Each finger of a small robot gripper hangs from one plate bolted to a gear. The two fingers swing on pivots 25.4 mm apart and mirror each other. Datum: the finger's pivot, y along the finger, x away from the other finger.

- Gear: a flat boss 21 mm across, four M2 threads on a 16.66 mm circle. The gear's centre screw must stay within reach of a screwdriver.
- Two posts with M3 threads at (1.5, 26.5) and (-4, 52) carry the rest of the finger. They stand 18 mm behind the plate, and the pad is as deep.
- A soft pad behind the plate makes first contact, at x = -12.65 when shut.
- Hard or heavy things that sink into the pad must still be held, and round ones centred. Objects are up to 30 mm across and 100 g.
- A jam puts up to 22 N on the tip, 62 mm from the pivot.
- Two per gripper, 800 a year. One piece should serve both fingers.

A flat plate with no bends or countersinks can be turned over, so one piece makes a left and a right finger. It is laser-cut from 1.5 mm 5052, and the laser cuts the gripping teeth at no extra step.

The gripping edge lies at x = -10, which lets the pad stand 2.65 mm proud and touch first. From y = 18 to 50 the edge is hollowed by 5 mm, so a round thing settles in the middle. Teeth 0.9 mm deep at about 2.4 mm pitch bite once the pad has given way. They don't reach everything: with the fingers shut, they are still 5.4 mm apart near the tip and 15.4 mm in the middle of the hollow. Anything thinner is held by the pad alone, so for a hard or heavy rod under 15.4 mm the hollow misses the need. As drawn, such a rod must be gripped near the tip, where the teeth reach down to 5.4 mm but don't centre it; hard things under 5.4 mm miss the need everywhere. So the edge must get a V notch at y = 56, 4 mm wide and 2 mm deep, and each finger must close 2° further, into the pads. That brings the teeth there to 1.5 mm apart and centres rods from about 4 mm up; thinner ones still aren't centred.

The most stressed place is the middle of the hollow, about 13 mm wide. There 22 N × 28 mm gives about 14 MPa in bending. A jam bears on the pad too, so it also twists the plate: 22 N × 9.75 mm, from mid-plate to mid-pad, adds about 22 MPa of shear. Together that counts as about 41 MPa, far below the yield of about 190 MPa, so the plate could be slimmer; its width leaves room round the post holes. The root is rounded at 12.5 mm about the pivot. An 8 mm hole there admits the screwdriver.

The model, in CadQuery:

```python
"""Finger plate."""

import math
import cadquery as cq

M2_CLOSE = 2.2
M3_CLOSE = 3.2
PATTERN_R = 8.33
CENTRE_HOLE = 8
CORNER_R = 1.5
FINGER_L = 62
FINGER_T = 1.5
FINGER_ROOT_R = 12.5
FINGER_BACK, FINGER_TIP_X = (8, 38), -3
JAW_X, JAW_FROM, JAW_TO, JAW_HOLLOW = -10, 18, 50, 5
TOOTH_PITCH, TOOTH_DEPTH = 2.4, 0.9
FINGER_POSTS = ((1.5, 26.5), (-4, 52))


def polar(radius, angle):
    return radius * math.cos(math.radians(angle)), radius * math.sin(math.radians(angle))


DIAMOND = [polar(PATTERN_R, a) for a in range(0, 360, 90)]


def jaw_edge(x, hollow):
    """The gripping side of a finger, from root to tip: a hollow for round things, then straight."""
    return cq.Wire.assembleEdges([
        cq.Edge.makeThreePointArc(
            cq.Vector(x, JAW_FROM), cq.Vector(x + hollow, (JAW_FROM + JAW_TO) / 2), cq.Vector(x, JAW_TO)
        ),
        cq.Edge.makeLine(cq.Vector(x, JAW_TO), cq.Vector(x, FINGER_L)),
    ])


def finger_outline():
    edge = jaw_edge(JAW_X, JAW_HOLLOW)
    flanks = 2 * round(edge.Length() / TOOTH_PITCH)
    points = [edge.positionAt(k / flanks) for k in range(flanks + 1)]
    teeth = [(p.x + TOOTH_DEPTH * (k % 2), p.y) for k, p in enumerate(points)]
    return (
        cq.Workplane("XY")
        .moveTo(-FINGER_ROOT_R, 0)
        .polyline([*teeth, (FINGER_TIP_X, FINGER_L)], includeCurrent=True)
        .threePointArc(FINGER_BACK, (FINGER_ROOT_R, 0))
        .threePointArc((0, -FINGER_ROOT_R), (-FINGER_ROOT_R, 0))
        .close()
    )


plate = (
    finger_outline()
    .extrude(FINGER_T)
    .edges(cq.selectors.NearestToPointSelector((FINGER_TIP_X, FINGER_L, FINGER_T / 2)))
    .fillet(CORNER_R)
    .faces(">Z")
    .workplane(origin=(0, 0, 0))
    .hole(CENTRE_HOLE)
    .pushPoints(DIAMOND)
    .hole(M2_CLOSE)
    .pushPoints(FINGER_POSTS)
    .hole(M3_CLOSE)
)

result = plate
```
